Design the shaft that takes drive from a closed gear stage to two crane wheels at once. Stations count outward from the middle of the rail's web: the wheels' toothed rims (module 2.5, 64 teeth, profile shift -0.3) run from 65 to 84 mm, with their axles 90 mm to either side of the shaft and 37.5 mm above it. A 6205 bearing sits from 98 to 113 mm and a 6203 from 143 to 155 mm, and between them, from 119 to 137 mm, a gear with a 22 mm bore and a 6 mm keyway brings in 18 N·m, or twice that on starting.

The centre distance is √(90² + 37.5²) = 97.5 mm, which at module 2.5 leaves 14 teeth for the pinion. Fourteen would be undercut as standard teeth, so they are shifted by +0.3, matching the wheels' -0.3. The teeth are cut in one piece with the shaft, from 66 to 86 mm.

They overhang the first bearing, but the two wheels sit on opposite sides and much of their push cancels. At 18 N·m about 0.4 kN is left, where a single wheel taking all the torque would give 1.1 kN.

The shaft steps down outward, 30, 25, 22 and 17 mm, so bearings and gear slide on from one end, each against a shoulder. Circlip grooves hold the 6205 and the gear. The 30 mm part lies just below the tooth roots, so the hob runs out freely. It is 42CrMo4, turned, keyseated and hobbed, with ground journals.

CAD program (FreeCAD, mm):

```python
"""Travel pinion."""

import FreeCAD as App
import Part
from FreeCAD import Vector
from math import acos, atan2, cos, hypot, pi, radians, sin, tan

PRESS = 0.012
SLIP = 0.03
LEAD_IN = 0.5
BEAM_W = 122
WHEEL_OUT = 84
TREAD_OUT = BEAM_W / 2 + 4
WHEEL_PINION = (2.5, 14, 0.3)
BACKLASH = 0.08  # of a module, taken off each tooth

CASE_RIM = 143
PINION_BEARING, PINION_BEARING_AT, PINION_TAIL_BEARING = (25, 52, 15), 98, (17, 40, 12)  # 6205, 6203
TRAVEL_GEAR_AT, TRAVEL_GEAR_W, TRAVEL_GEAR_BORE = 119, 18, 22
CIRCLIP = {22: (21, 1.2, 1.3), 25: (23.9, 1.2, 1.3)}  # DIN 471: groove, clip, width
KEY = {22: (6, 6, 3.5, 2.8)}  # DIN 6885: width, height, in shaft, in hub
TRAVEL_KEY = (TRAVEL_GEAR_BORE, TRAVEL_GEAR_AT + TRAVEL_GEAR_W / 2, 14)


def stepped_shaft(start, *lengths):
    """A row of cylinders, each given as (diameter, station of its end), with the outer edge at each end chamfered."""
    points = [Vector(0, 0, start)]
    for d, end in lengths:
        points += [Vector(d / 2, 0, start), Vector(d / 2, 0, end - LEAD_IN), Vector(d / 2 - LEAD_IN, 0, end)]
        start = end
    points += [Vector(0, 0, start), points[0]]
    return Part.Face(Part.makePolygon(points)).revolve(Vector(0, 0, 0), Vector(0, 0, 1), 360)


def circlip_groove(d, face):
    """The groove for a circlip that bears on the face at that station."""
    root, _, width = CIRCLIP[d]
    base = Vector(0, 0, face)
    return Part.makeCylinder(d - root / 2, width, base).cut(Part.makeCylinder(root / 2, width, base))


def keyseat(d, middle, length):
    width, _, depth, _ = KEY[d]
    x, r = d / 2 - depth, width / 2
    low, high = middle - length / 2 + r, middle + length / 2 - r
    slot = Part.Wire([
        Part.LineSegment(Vector(x, r, low), Vector(x, r, high)).toShape(),
        Part.Arc(Vector(x, r, high), Vector(x, 0, high + r), Vector(x, -r, high)).toShape(),
        Part.LineSegment(Vector(x, -r, high), Vector(x, -r, low)).toShape(),
        Part.Arc(Vector(x, -r, low), Vector(x, 0, low - r), Vector(x, r, low)).toShape(),
    ])
    return Part.Face(slot).extrude(Vector(depth + 1, 0, 0))


def tip_d(gear):
    return gear[0] * (gear[1] + 2 + 2 * gear[2])


def root_d(gear):
    return gear[0] * (gear[1] - 2.5 + 2 * gear[2])


def tooth_outline(gear, z):
    """Involute teeth of 20 degrees with the root that a hob leaves; one tooth lies on +x."""
    module, count, shift = gear
    a, r, nose = radians(20), module * count / 2, 0.25 * module
    base, sunk = r * cos(a), (1.25 - shift) * module - nose
    land = module * (pi / 4 + BACKLASH / 2 - 1.25 * tan(a)) - nose * tan(pi / 4 - a / 2)

    def root(slant):
        x, y = sunk * tan(slant) + nose * sin(slant), r - sunk - nose * cos(slant)
        return hypot(x, y), pi / count - atan2(x, y) + (sunk * tan(slant) - land) / r

    def flank(radius):
        roll = acos(min(base / radius, 1))
        return radius, module * (pi / 2 + 2 * shift * tan(a) - BACKLASH) / (2 * r) + tan(a) - a - tan(roll) + roll

    fillet_points = [root(radians(s)) for s in (0, 42, 70)]
    low, tip, pieces = fillet_points[-1][0], tip_d(gear) / 2, 2
    side = fillet_points + [flank(low + (tip - low) * (k / (2 * pieces)) ** 1.3) for k in range(1, 2 * pieces + 1)]
    tooth = [(q, -t) for q, t in side] + [(tip, 0)] + side[::-1] + [(root_d(gear) / 2, pi / count)]
    points = [Vector(q * cos(t + 2 * pi * k / count), q * sin(t + 2 * pi * k / count), z) for k in range(count) for q, t in tooth]
    arcs = [Part.Arc(points[k], points[k + 1], points[(k + 2) % len(points)]).toShape() for k in range(0, len(points), 2)]
    return Part.Wire(arcs)


def teeth(gear, start, end):
    return Part.Face(tooth_outline(gear, start)).extrude(Vector(0, 0, end - start))


bore, _, width = PINION_BEARING
tail, _, tail_w = PINION_TAIL_BEARING
part = stepped_shaft(
    WHEEL_OUT,
    (30, PINION_BEARING_AT),
    (bore + PRESS, TRAVEL_GEAR_AT),
    (TRAVEL_GEAR_BORE - SLIP, CASE_RIM),
    (tail + PRESS, CASE_RIM + tail_w),
)
part = part.fuse(teeth(WHEEL_PINION, TREAD_OUT + 1, WHEEL_OUT + 2))
part = part.cut(circlip_groove(bore, PINION_BEARING_AT + width))
part = part.cut(circlip_groove(TRAVEL_GEAR_BORE, TRAVEL_GEAR_AT + TRAVEL_GEAR_W))
part = part.cut(keyseat(*TRAVEL_KEY))

result = part.removeSplitter()
Part.show(result)
```
